- Drives a carriage along a fixed rack: 2,350 mm/s at 1,000 rpm.
- Datum: the shoulder on the gearbox's downward shaft; depths in mm below it.
- Shaft: 16 diameter, ends at 32, with an M5 thread in its end. The shoulder is 20 diameter.
- Key: 5 wide, 25 long with round ends, from 4 to 29, standing 2 out of the shaft.
- Rack: module 1.5, 20°, straight hardened teeth, 17 wide, from 25 to 42.
- Channel floor at 44. Nothing may touch it.
- A washer, 22 diameter and 3 thick, and an M5 cap screw, head 5 high, hold the pinion against the shoulder.
- Down to 6, it turns inside a 50 mm bore.
- Peak torque 11.4 N m, reversing; open grease, some dust.
- 500 a year.

2,350 mm/s at 1,000 rpm means 141 mm a turn, a 45 mm pitch diameter: 30 teeth of module 1.5.

The rack's teeth are hard, so the pinion's must be too. It is turned from 16MnCr5, broached, hobbed and case hardened. Then the bore and the hub's end are ground, so the teeth run true after hardening.

The teeth are 18 mm wide and cover the rack by 0.5 mm each side. At 508 N the root stress is about 508 / (17 × 1.5 × 0.36) = 55 MPa.

A 30 mm hub reaches up to the shoulder and leaves 4.7 mm over the keyway. The key's pressure is 1,430 N / (20 × 2 mm²) = 36 MPa.

The whole is 42.5 mm long and ends 1.5 mm above the floor. Washer and screw head would strike there, so they sit in a recess 23 mm wide and 10 mm deep. Its floor lies 0.5 mm beyond the shaft's end, so the washer clamps the pinion and not the shaft.

The model, in CadQuery:

```python
"""Pinion. z = 0 is its lower end, 42.5 below the shaft's shoulder; z runs up to the shoulder."""

import math
import cadquery as cq

LEAD_IN = 0.5
TABLE_Z = 67
POCKET_DEPTH = 7
MODULE = 1.5
PRESSURE_ANGLE = 20
PINION_TEETH = 30
BACKLASH = 0.03
PITCH_RADIUS = MODULE * PINION_TEETH / 2
PINION_Z, PINION_FACE, PINION_HUB, PINION_FILLET, PINION_CHAMFER, PINION_RECESS, PINION_RECESS_DEPTH = 8.5, 18, 30, 1.5, 1, 23, 10
RECESS_FILLET = 0.4
KEY = 5
KEY_IN_HUB = 2.3
KEYWAY_CORNER = 0.5
GEARBOX_Z = TABLE_Z - POCKET_DEPTH
SHAFT_D = 16
SHAFT_COLLAR = -9
PINION_LENGTH = GEARBOX_Z + SHAFT_COLLAR - PINION_Z


def teeth(module, count, backlash, addendum=1.0, dedendum=1.25):
    """An involute wheel with a tooth on +X."""
    pitch, angle = module * count / 2, math.radians(PRESSURE_ANGLE)
    base, tip, root = pitch * math.cos(angle), pitch + addendum * module, pitch - dedendum * module

    def flank(radius, tooth, side):
        roll = math.acos(min(base / radius, 1))
        half = (math.pi * module / 2 - backlash) / (2 * pitch) + math.tan(angle) - angle - math.tan(roll) + roll
        turn = 2 * math.pi * tooth / count + side * half
        return radius * math.cos(turn), radius * math.sin(turn)

    radii = [base + (tip - base) * (k / 5) ** 1.5 for k in range(6)]
    wheel = cq.Workplane("XY").moveTo(*flank(root, 0, -1))
    for k in range(count):
        wheel = (
            wheel.lineTo(*flank(base, k, -1))
            .spline([flank(r, k, -1) for r in radii[1:]], includeCurrent=True)
            .threePointArc(flank(tip, k, 0), flank(tip, k, 1))
            .spline([flank(r, k, 1) for r in reversed(radii[:-1])], includeCurrent=True)
            .lineTo(*flank(root, k, 1))
            .threePointArc(flank(root, k + 0.5, 0), flank(root, k + 1, -1))
        )
    return wheel.close()


tip, hub, bore, recess = PITCH_RADIUS + MODULE, PINION_HUB / 2, SHAFT_D / 2, PINION_RECESS / 2

blank = (
    cq.Workplane("XZ")
    .moveTo(recess + LEAD_IN, 0)
    .lineTo(tip - PINION_CHAMFER, 0)
    .lineTo(tip + LEAD_IN, PINION_CHAMFER + LEAD_IN)
    .lineTo(tip + LEAD_IN, PINION_FACE - PINION_CHAMFER - LEAD_IN)
    .lineTo(tip - PINION_CHAMFER, PINION_FACE)
    .lineTo(hub + PINION_FILLET, PINION_FACE)
    .tangentArcPoint((hub, PINION_FACE + PINION_FILLET), relative=False)
    .lineTo(hub, PINION_LENGTH - LEAD_IN)
    .lineTo(hub - LEAD_IN, PINION_LENGTH)
    .lineTo(bore + LEAD_IN, PINION_LENGTH)
    .lineTo(bore, PINION_LENGTH - LEAD_IN)
    .lineTo(bore, PINION_RECESS_DEPTH)
    .lineTo(recess - RECESS_FILLET, PINION_RECESS_DEPTH)
    .tangentArcPoint((recess, PINION_RECESS_DEPTH - RECESS_FILLET), relative=False)
    .lineTo(recess, LEAD_IN)
    .close()
    .revolve(360, (0, 0, 0), (0, 1, 0))
)

keyway = (
    cq.Workplane("XY")
    .box(SHAFT_D / 2 + KEY_IN_HUB, KEY, PINION_LENGTH, centered=(False, True, False))
    .edges("|Z")
    .fillet(KEYWAY_CORNER)
)

result = (
    blank
    .intersect(teeth(MODULE, PINION_TEETH, BACKLASH).extrude(PINION_LENGTH))
    .cut(keyway)
)
```
